Design the seat that carries a drone's rotor motor on top of its arm tube. Datum: the rotor's axis, and the tube's axis as height zero; x runs outward along the tube.

The tube is 40 mm across. A separate cap comes up from below, drawn by four M4 x 25 screws at x = ±31, y = ±25, whose tips reach height 9. The cap's top stays 1 mm under the tube's axis. A 4 mm dowel at x = -30 sets the angle on the tube.

The motor's base sits at height 27, with four M4 threads on a 50 mm circle at 45°. Its stator is 96 mm across; its 104 mm bell turns from height 41 up. Three phase leads leave inboard, 15 mm wide. A controller housing rests at height 27 from x = -66 to the motor, on two M3 screws at x = -59.5, y = ±17.

Loads are 200 N of lift and 7.6 N m of torque. The motor runs hot, in spray. 1,800 a year.

The mount must grip a tube, hold a motor true and shed its heat, so it is milled from 6061-T6 and anodised.

A half-round saddle, 74 mm long, sits on the tube. It stops 1 mm above the axis, which leaves 2 mm to the cap, so the screws clamp the tube and not the two parts together. They engage 8 mm of thread, twice their diameter. Scallops in the flanks leave four ribs a side, and the outer ones hold the screws.

The motor's screws come from below. Their heads sit in 8 mm counterbores at height 21, clear of the tube, and must go in before it.

The floor is 4 mm thick with six 12 mm vents. A 2.5 mm rim rises to height 40. It screens the space under the stator from spray and stays 1 mm under the turning bell. A 16 mm notch lets the leads out, and a tab carries the housing. The dowel is pressed in, so the rotor can't tilt round the tube.

The model, in build123d:

```python
"""Motor mount."""

import math
from build123d import *

CLEAR = {3: 3.4, 4: 4.5, 6: 6.6}  # clearance holes
PIN_D = 4
TUBE_D = 40
POD_PIN_X = -30  # keeps the rotor's axis upright
POD_D, POD_WALL, POD_UNDER, POD_FLOOR, POD_TOP = 104, 2.5, 23, 27, 40
SADDLE_L, SADDLE_W, SADDLE_WAIST, SADDLE_GAP = 74, 61, 47, 1
SCALLOPS, SCALLOP_PITCH, SCALLOP_W, SCALLOP_R = 3, 20, 11, 4.5
POD_SCREWS = [(x, y) for x in (-31, 31) for y in (-25, 25)]
POD_TAP = 12
MOTOR_SCREWS = [(25 * math.cos(math.radians(a)), 25 * math.sin(math.radians(a))) for a in (45, 135, 225, 315)]  # four M4 on the motor's 50 circle
MOTOR_SEAT, MOTOR_PILOT = 21, 20
VENT_D, VENTS = 12, [(x, y) for x in (-14, 0, 14) for y in (-39, 39)]
TAB_END, TAB_HALF, LEAD_NOTCH = -66, 23, 16
HOUSING_SCREWS = [(-59.5, -17), (-59.5, 17)]
ABOVE = (Align.CENTER, Align.CENTER, Align.MIN)
ALONG_X = (0, 90, 0)


def saddle_plan():
    """Four ribs on each side of the tube."""
    with BuildSketch() as plan:
        RectangleRounded(SADDLE_L, SADDLE_W, 4)
        with GridLocations(SCALLOP_PITCH, SADDLE_WAIST + 30, SCALLOPS, 2):
            RectangleRounded(SCALLOP_W, 30, SCALLOP_R, mode=Mode.SUBTRACT)
    return plan.sketch


def pod_plan():
    with BuildSketch() as plan:
        Circle(POD_D / 2)
        with Locations((TAB_END, 0)):
            RectangleRounded(40, 2 * TAB_HALF, 3, align=(Align.MIN, Align.CENTER))
        fillet([v for v in plan.vertices() if abs(math.hypot(v.X, v.Y) - POD_D / 2) < 0.01 and v.X < 0], 7)
    return plan.sketch


with BuildPart() as mount:
    extrude(Pos(0, 0, SADDLE_GAP) * saddle_plan(), POD_UNDER - SADDLE_GAP)
    extrude(Pos(0, 0, POD_UNDER) * pod_plan(), POD_FLOOR - POD_UNDER)
    with BuildSketch(Plane.XY.offset(POD_FLOOR)):
        Circle(POD_D / 2)
        Circle(POD_D / 2 - POD_WALL, mode=Mode.SUBTRACT)
        Rectangle(POD_D, LEAD_NOTCH, align=(Align.MAX, Align.CENTER), mode=Mode.SUBTRACT)
    extrude(amount=POD_TOP - POD_FLOOR)
    Cylinder(TUBE_D / 2, POD_D, rotation=ALONG_X, mode=Mode.SUBTRACT)
    with Locations(*[(x, y, SADDLE_GAP) for x, y in POD_SCREWS]):
        Cylinder(2, POD_TAP, align=ABOVE, mode=Mode.SUBTRACT)
        Cylinder(1.65, POD_FLOOR, align=ABOVE, mode=Mode.SUBTRACT)
    with Locations(*MOTOR_SCREWS):
        Cylinder(4, MOTOR_SEAT, align=ABOVE, mode=Mode.SUBTRACT)
        Hole(CLEAR[4] / 2)
    with Locations(*VENTS):
        Hole(VENT_D / 2)
    with Locations(*HOUSING_SCREWS):
        Hole(CLEAR[3] / 2)
    with Locations((POD_PIN_X, 0)):
        Hole(PIN_D / 2)
    Hole(MOTOR_PILOT / 2)

result = mount.part
```
